A small servo inside a drone's wing works the right flaperon. This piece closes the bay under it and holds the servo, so that both come out together from below.

Origin: the servo's output axis at the underside of its ears, projected onto the wing's underside. x runs aft, y outboard, z up.

- The bay is 52 x 50 mm, centred at (-9, -3). M3 nuts wait above the skin at x = -41 and 23, y = -34 and 28.
- The output axis runs along y at z = 12. The ears rest against a face at y = 0 and take 2.2 mm tapping screws at x = -27 and 9, z = 12.
- The servo's arm, 6 mm wide and 1.5 mm thick, lies at y = 11.25. It points down through the cover to a pushrod 22 mm from the axis, and swings 25 degrees each way.
- Peak torque: 0.8 N m.
- The outside sits in the airstream and in sunlight. 20 a year.

ASA stands sunlight, and a print gives plate and servo mount in one piece. It prints on its flat outer face with the posts upward, so it needs no supports.

The plate is 76 x 74 mm and 1.5 mm thick, and 4 mm inside the bay. It overlaps the bay by 12 mm all round, which puts the four 3.4 mm screw holes in the middle of that rim.

Two posts, 5.5 x 8 mm and reaching up to z = 16, end at y = 0 as a seat for the ears, with 1.7 mm pilots for the tapping screws. At peak torque the pushrod pulls 0.8/0.022 = 36 N, or 18 N on each post at z = 12, which is 9.5 mm above its foot. That bends the foot to 18 x 9.5 / 40 = 4.3 MPa; the arm's offset adds about 2, still low for a load across the layers.

The plate at their feet carries more. About z = 0 each post brings in 18 x 12 = 216 N mm. The pushrod pulls 10 mm below that, so the cover's screws, 64 mm apart in x, hold against it with 36 x 10 / 64 = 5.6 N. At the posts, 14 mm from the screws, this makes 79 N mm, and the plate between the posts carries both: 295 N mm. Over a post's width of 8 mm, a plain 1.5 mm plate would come to 295 / (8 x 1.5² / 6) = 98 MPa, more than twice the 40 or so that printed ASA bears. So a step of 50 x 48 mm, 2.5 mm high, on the inner face makes the plate 4 mm thick inside the bay, and brings the stress down to 14 MPa. It clears the bay's edges by 1 mm and leaves 3.5 mm under the servo.

The arm leaves through a slot of 26 x 4 mm, cut through plate and step. At the plate's outer face it sweeps 9.6 mm to each side of the axis, so about 3 mm remains at each end, and 1.25 mm beside its faces.

The model, in CadQuery:

```python
"""Right servo cover."""

import cadquery as cq

SIDES = (-1, 1)  # left, right
CLEAR_M2 = 2.5
CLEAR_M3 = 3.4
TAPPING_PILOT = 1.7
FLAP_R = 12
FLAP_SERVO = dict(length=30, width=12, ears=42, ear_t=2, holes=[(-27, 0), (9, 0)], hole=CLEAR_M2, up=7, down=19, nose=6, boss=10, boss_h=1.5, spline=5, spline_h=3.5)
FLAP_ARM_Z = 11.25  # from the ears' underside to the middle of the arm
BAY_AT, BAY_L, BAY_W, BAY_RIM, COVER_T = (-9, -3), 52, 50, 12, 1.5  # from the servo's axis at its ears
COVER_POST, COVER_SLOT = (5.5, 8), (26, 4)
STEP_GAP, STEP_H, STEP_CORNER = 1, 2.5, 2  # thickens the plate inside the bay, where the posts bend it
COVER_SCREWS = [(BAY_AT[0] + a * (BAY_L + BAY_RIM) / 2, BAY_AT[1] + b * (BAY_W + BAY_RIM) / 2) for a in SIDES for b in SIDES]
side = 1

plate = (
    cq.Workplane("XY")
    .center(*BAY_AT)
    .rect(BAY_L + 2 * BAY_RIM, BAY_W + 2 * BAY_RIM)
    .extrude(-COVER_T)
    .edges("|Z")
    .fillet(6)
)
step = (
    cq.Workplane("XY")
    .center(*BAY_AT)
    .rect(BAY_L - 2 * STEP_GAP, BAY_W - 2 * STEP_GAP)
    .extrude(STEP_H)
    .edges("|Z")
    .fillet(STEP_CORNER)
)
openings = (
    cq.Workplane("XY")
    .pushPoints(COVER_SCREWS)
    .circle(CLEAR_M3 / 2)
    .pushPoints([(0, FLAP_ARM_Z)])
    .slot2D(*COVER_SLOT)
    .extrude(COVER_T + STEP_H, both=True)
)
posts = (
    cq.Workplane("XY")
    .pushPoints([(x, -COVER_POST[1] / 2) for x, _ in FLAP_SERVO["holes"]])
    .rect(*COVER_POST)
    .extrude(FLAP_R + 4)
)
pilots = (
    cq.Workplane("XZ")
    .pushPoints([(x, FLAP_R) for x, _ in FLAP_SERVO["holes"]])
    .circle(TAPPING_PILOT / 2)
    .extrude(10, both=True)
)

cover = plate.union(step).cut(openings).union(posts).cut(pilots)
if side < 0:
    cover = cover.mirror("XZ")

result = cover
```
